- A link of a robot arm's parallelogram, joining two parallel pins 135 mm apart. The same link serves in two places.
- Each end holds a flanged ball bearing, 4 × 9 × 4 mm, flange 10.3 × 1 mm. The flange faces left at one end and right at the other, each time away from the link that holds the pin; no other link reaches that side.
- The neighbouring links' faces are 6 mm apart; the rod swings between them.
- In front: an 8 mm shaft crosses the rod's plane. The line through the pins comes within 8.8 mm of its centre.
- Behind: along the middle 100 mm, a wall comes within 6 mm of that line. Its end comes within 7.9 mm of a pin's centre.
- Load along the line: 55 N in use, 200 N if the arm jams, pull or push.
- Dry rooms; 600 a year.

Two bearings at a fixed distance and a flat gap call for a plate link. I laser-cut it from 5 mm 6061-T6, which leaves 0.5 mm to each neighbour, and ream both eyes. The seats are 8.99 mm for a light press fit, with lead-ins on both faces, so either end takes its bearing from either side.

The eyes are 13 mm across, leaving 2 mm round the bearing and 1.4 mm to the wall's end. The shank is 5 mm wide and set 1.5 mm back from the line of the pins. Its front edge then clears the shaft by 8.8 − 1 − 4 = 3.8 mm, and its back edge clears the wall by 2 mm.

The offset adds bending. In a jam, 200 N gives 200 / 25 = 8 MPa direct and 200 × 1.5 / 20.8 = 14.4 MPa in bending. The bearings' balls also run 1.5 mm off the plate's mid-plane, to opposite sides at the two ends, which bends the shank sideways by up to as much again near the eyes. That makes 8 + 14.4 + 14.4 = 37 MPa at most, about a seventh of the alloy's yield. Fillets of 4 mm blend the shank into the eyes.

CAD program (CadQuery, mm):

```python
"""Arm rod. The origin is one pin's centre on the left face; x runs to the other pin, +y is the front and +z the right."""

import cadquery as cq

UPPER_L = 135
LEAD = 0.3  # lead-in chamfers
PRESS = 0.01  # off the seats of the flanged bearings (N7)
THICK = 5
F684 = (4, 9, 4, 10.3, 1, 5.6)
ROD_EYE = 6.5
ROD_BLEND = 4
ARM_ROD_W, ARM_ROD_SET = 5, 1.5  # the shank's width, and how far it is set back from the line of the pins, away from the shaft in front

length = UPPER_L
wide = ARM_ROD_W
aside = ARM_ROD_SET
pins = [(0, 0), (length, 0)]

link = (
    cq.Workplane("XY")
    .moveTo(length / 2, -aside)
    .rect(length, wide)
    .extrude(THICK)
    .pushPoints(pins)
    .circle(ROD_EYE)
    .extrude(THICK)
)

# blends between the shank and the eyes
link = (
    link.edges("|Z")
    .edges(cq.selectors.BoxSelector((0, -ROD_EYE, 0), (length, ROD_EYE, THICK)))
    .fillet(ROD_BLEND)
)

# bearing seats, with a lead-in on both faces
seat = F684[1] - PRESS
link = link.faces(">Z").workplane(origin=(0, 0, 0)).pushPoints(pins).hole(seat)
link = (
    link.edges("%CIRCLE")
    .edges(cq.selectors.RadiusNthSelector(1))
    .chamfer(LEAD)
)

result = link
```
